A five-line air hose plugs into a pump unit by hand, every day. This part carries the air through the plug.

- Datum: the floor of the seat in the plug's grip; x points into the socket.
- The grip's seat is 33.3 x 12.2 mm and 2.6 deep, open to the front. A ledge about 1.2 mm wide runs along its long sides, and one end has a pocket 4 mm wide and 0.5 deep.
- The socket's floor meets the plug at x = 2.6. Its five bores are 5.2 mm across, 10 deep, at 6.5 mm pitch, with tapered mouths.
- Behind the seat, five soft hose lines of 3 mm bore must be pushed on and stay on.
- Air from −65 to 170 kPa; no leaks after repeated plugging.
- 20,000 a year, indoors.

One plate carries everything: 33 x 12 x 2.6 mm, flush in the grip. Air pushes back on the five bores with 18 N at 170 kPa, and the grip's ledge takes that load instead of the cement.

Five 5 mm nipples reach 9 mm into the 10 mm bores, so the plate's face seats first. Each has a 3.6 mm groove for an O-ring with 1 mm cord. The 5.2 mm bore leaves 0.8 mm for it, a squeeze of 20%. The nipples' ends are bevelled. Behind the plate, 3.8 mm barbs stretch the 3 mm lines.

The ABS moulding parts through the nipples' axes, which frees grooves and barbs. A slide from each end cores the airways; they taper to 1.6 mm where they meet. The gate's stub falls in the grip's pocket.

The model, in FreeCAD:

```python
"""Plug core."""

import math
import FreeCAD as App
import Part
from FreeCAD import Vector

BARB_D, BARB_TIP, BARB_L, AIRWAY_D = 3.8, 2.8, 6, 1.8  # for tube of 3 mm bore
BARB_LIP = 0.2
PLUG_PLATE = (2.6, 33, 12)
NIPPLE_D, NIPPLE_L, NIPPLE_PITCH, O_RING_AT = 5, 9, 6.5, 6
O_RING_BORE = 3.5
AGAINST_X = App.Rotation(Vector(0, 1, 0), -90)  # turn a piece's z to -x


def row(pitch, count=5):
    return [(k - (count - 1) / 2) * pitch for k in range(count)]


def rib(x0, x1, y0, y1, root, tip, draft=0.6):
    """A drafted block from z = root to z = tip, where it has the given outline."""
    grow = abs(tip - root) * math.tan(math.radians(draft))
    outlines = []
    for g, z in ((grow, root), (0, tip)):
        corners = [(x0 - g, y0 - g), (x1 + g, y0 - g), (x1 + g, y1 + g), (x0 - g, y1 + g)]
        outlines.append(Part.makePolygon([Vector(x, y, z) for x, y in corners + corners[:1]]))
    return Part.makeLoft(outlines, True, True)


def barb():
    """A hose barb on z = 0, still solid; its lead-in starts inside the tube's bore."""
    r, crest = BARB_D / 2, BARB_L - 2.6
    points = [
        (0, 0),
        (r - BARB_LIP + 0.04, 0),
        (r - BARB_LIP, crest - 0.3),
        (r, crest),
        (r - 0.12, BARB_L - 0.6),
        (BARB_TIP / 2, BARB_L),
        (0, BARB_L),
        (0, 0),
    ]
    profile = Part.Face(Part.makePolygon([Vector(x, 0, z) for x, z in points]))
    return profile.revolve(Vector(0, 0, 0), Vector(0, 0, 1), 360)


def core_pin(d, start, end, y=0, draft=0.6):
    """A drafted hole along x, d across at x = end."""
    length = abs(end - start)
    root_r = d / 2 + length * math.tan(math.radians(draft))
    return Part.makeCone(root_r, d / 2, length, Vector(start, y, 0), Vector(end - start, 0, 0))


def plug_airway(y, way):
    """Each half of an airway widens from the middle of the plate."""
    return core_pin(AIRWAY_D - 0.2, way * (NIPPLE_L + 4), PLUG_PLATE[0] / 2, y)


t, width, height = PLUG_PLATE
r, groove, root = NIPPLE_D / 2, t + O_RING_AT, O_RING_BORE / 2 + 0.05
nipple = [
    (1, 0),
    (t + NIPPLE_L, 0),
    (t + NIPPLE_L, r - 0.5),
    (t + NIPPLE_L - 0.8, r),
    (groove + 0.75, r),
    (groove + 0.75, root),
    (groove - 0.75, root),
    (groove - 0.75, r),
    (1, r),
    (1, 0),
]

lower, upper = [rib(0.06, t - 0.06, -width / 2, width / 2, 0, side * height / 2) for side in (-1, 1)]
core = lower.fuse(upper)

pieces, airways = [], []
for y in row(NIPPLE_PITCH):
    profile = Part.Face(Part.makePolygon([Vector(px, y + py, 0) for px, py in nipple]))
    pieces.append(profile.revolve(Vector(0, y, 0), Vector(1, 0, 0), 360))
    hose_barb = barb()
    hose_barb.Placement = App.Placement(Vector(0.1, y, 0), AGAINST_X)
    pieces.append(hose_barb)
    airways += [plug_airway(y, way) for way in (-1, 1)]

core = core.multiFuse(pieces)
for airway in airways:
    core = core.cut(airway)

result = core.removeSplitter()
Part.show(result)
```
